The moving link of a robot's neck: it holds the tilt servo and carries the head, ±25°. Datum: the tilt axis at mid-width; x along it, y rearward, z up.

- Servo case: x ±13, y ±13.5, z −10 to 26; M2 threads on both x faces at y ±11, z 8 and 21. Its 20 mm horn faces −x, and a 12 mm bearing hub reaches in from +x.
- Fixed cheeks at x ±20.5; a trough of radius 22.1 below, with a 12 mm wide window under it.
- Stops in the window: rubber pads 10 × 6 mm, centred 24.7 mm below the axis, each 4 mm off the link's mid-plane at its end of travel.
- Head hub: flat joint at z = 26.5, M3 threads at (−11.5, −17.9) and (11.5, 17.9).
- Servo leads enter from the rear on the +x side.
- Loads: 190 N on a pad; 4 N m fore and aft at the hub joint.
- 20 a year, indoors.

The servo fills most of the space between the cheeks, so the link is a box built round it: 38 mm wide, with a rounded underside of 21.5 mm radius that clears the trough by 0.6 mm. The pocket opens upward. The servo drops in, and the head hub closes it.

A lug 10 mm wide and 8 mm thick reaches 27 mm below the axis to meet the pads. At 190 N, acting 3.2 mm outside the body, its root sees 608 N mm / 107 mm³, about 6 MPa.

The two hub screws sit on opposite corners, clear of the servo. Under 4 N m the rear one pulls about 100 N, working 39 mm from the front edge. Their heads lie in arched grooves open to front and back, so a driver reaches them from below.

The link is printed in PETG on its top face, which keeps that joint flat and the pocket upright. A rear recess on the +x side lets the leads in. A row of small notches runs along one edge.

CAD program (build123d, mm):

```python
"""Neck link."""

import math
from collections import namedtuple
from build123d import *

Servo = namedtuple("Servo", "name near far width face horn grip rows across rated peak")   # grip: print under a horn screw
COMPACT = Servo("Compact servo", 10, 26, 27, 13, 18.5, 2, (8, 21), 22, 0.5, 1.5)
HORN_D = 20
POCKET_PLAY = 0.2
FACE_PLAY = 0.15
CASE_GRIP = 2.5                                  # print under a case screw
HORN_ROOM, SHAFT_WAY, PLUG_WAY = HORN_D + 1, 7, 10
HUB_D = 12
CLEAR = {2: 2.4, 2.2: 2.5, 3: 3.4, 5: 5.5}
HEAD_ROOM = {2: 4.6, 3: 6.8, 5: 10.5}
LEAD_IN = 0.5
LINK_W = 38
LINK_R = 21.5
LINK_TOP = 26.5
LINK_SCREWS, LINK_SCREW_Z = [(-11.5, -17.9), (11.5, 17.9)], 1.5
LINK_ROUND, LINK_GROOVE_W, LINK_ARCH, LINK_SCREW_SEAT = 1.5, 10, 4.5, 6.2
TILT_LUG = (10, 8, 27)
NOTCH_PITCH, NOTCHES = 2.5, range(-4, 9)         # along one edge of the link
X, Y, Z = Vector(1, 0, 0), Vector(0, 1, 0), Vector(0, 0, 1)
CUT = Mode.SUBTRACT
STANDING = (Align.CENTER, Align.CENTER, Align.MIN)


def at(x, y, z, up=Z, along=None):
    """A place whose z axis points up."""
    return Plane((x, y, z), x_dir=along, z_dir=up).location


def block(x0, x1, y0, y1, z0, z1, mode=Mode.ADD, place=Location()):
    with Locations(place * Pos((x0 + x1) / 2, (y0 + y1) / 2, (z0 + z1) / 2)):
        Box(abs(x1 - x0), abs(y1 - y0), abs(z1 - z0), mode=mode)


def rounds(places, d, z0, z1, mode=Mode.ADD):
    """A cylinder along the z axis of each place."""
    with Locations(*[p * Pos(0, 0, min(z0, z1)) for p in places]):
        Cylinder(d / 2, abs(z1 - z0), align=STANDING, mode=mode)


def screw_holes(places, size, grip, room=0, room_d=None, d=None):
    """A clearance hole under each screw's head, and a counterbore over it."""
    rounds(places, d or CLEAR[size], -grip - 0.2, 0.2, CUT)
    if room:
        rounds(places, room_d or HEAD_ROOM[size], 0, room, CUT)


def case_screws(servo, place, sides=(1, -1)):
    return [place * at(x, y * servo.across / 2, side * (servo.face + CASE_GRIP), Z * side) for side in sides for x in servo.rows for y in (-1, 1)]


def servo_pocket(servo, place, near=0, far=0):
    """The room for a servo's case, run on past its near or far end."""
    y, z = servo.width / 2 + POCKET_PLAY, servo.face + FACE_PLAY
    block(-servo.near - POCKET_PLAY - near, servo.far + POCKET_PLAY + far, -y, y, -z, z, CUT, place)


def pocket_mouth(servo, place, x, out, size=LEAD_IN):
    """The lead-in of a servo's pocket, whose mouth lies at x and looks toward +x (out 1) or -x."""
    w, h = servo.width + 2 * POCKET_PLAY, 2 * (servo.face + FACE_PLAY)
    loft([Face.make_rect(w + more, h + more, Plane(place * at(x + out * step, 0, 0, X, Y))) for step, more in ((-size, 0), (size, 4 * size))], mode=CUT)


TILT_SERVO = at(0, 0, 0, -X, Z)
PAN_HUB_SCREWS = [at(x, y, LINK_SCREW_Z, -Z) for x, y in LINK_SCREWS]

half = LINK_W / 2
with BuildPart() as link:
    with BuildSketch(Plane.YZ):
        Circle(LINK_R)
        Rectangle(2 * LINK_R, LINK_TOP, align=(Align.CENTER, Align.MIN))
    extrude(amount=half, both=True)
    fillet([e for e in link.faces().sort_by(Axis.X)[-1].edges() if e.center().Z < LINK_TOP - 1], LINK_ROUND)
    with Locations((0, 0, -TILT_LUG[2])):
        Box(*TILT_LUG, align=STANDING)
    servo_pocket(COMPACT, TILT_SERVO, far=5)
    pocket_mouth(COMPACT, TILT_SERVO, LINK_TOP, 1)
    rounds([TILT_SERVO], HORN_ROOM, 0, half, CUT)
    rounds([TILT_SERVO], HUB_D + 1, -half, 0, CUT)
    block(0, LINK_TOP, -SHAFT_WAY / 2, SHAFT_WAY / 2, 0, COMPACT.horn - 2, CUT, TILT_SERVO)
    block(0, LINK_TOP, -PLUG_WAY / 2, PLUG_WAY / 2, -half, 0, CUT, TILT_SERVO)
    block(COMPACT.face + CASE_GRIP, half, 0, LINK_R, 10, 21.5, CUT)   # way for the leads, level with the case screws' seats
    screw_holes(case_screws(COMPACT, TILT_SERVO), 2, CASE_GRIP, 6)
    screw_holes(PAN_HUB_SCREWS, 3, LINK_TOP - LINK_SCREW_Z, 3, LINK_SCREW_SEAT)
    for x, y in LINK_SCREWS:                 # the screws lie in arched grooves that open to front and back
        with BuildSketch(Plane.XZ.offset(math.copysign(abs(y) - 3, -y))):
            with Locations((x, LINK_SCREW_Z)):
                RectangleRounded(LINK_GROOVE_W, 40, LINK_ARCH, align=(Align.CENTER, Align.MAX))
        extrude(amount=math.copysign(10, -y), mode=CUT)
    for k in NOTCHES:
        place = Pos(0, 0, k * NOTCH_PITCH) if k > 0 else Rot(-math.degrees(k * NOTCH_PITCH / LINK_R), 0, 0)
        block(-half, -half + 1.2, -LINK_R - 1, -LINK_R + 0.8, -0.6, 0.6, CUT, place)

result = link.part
```
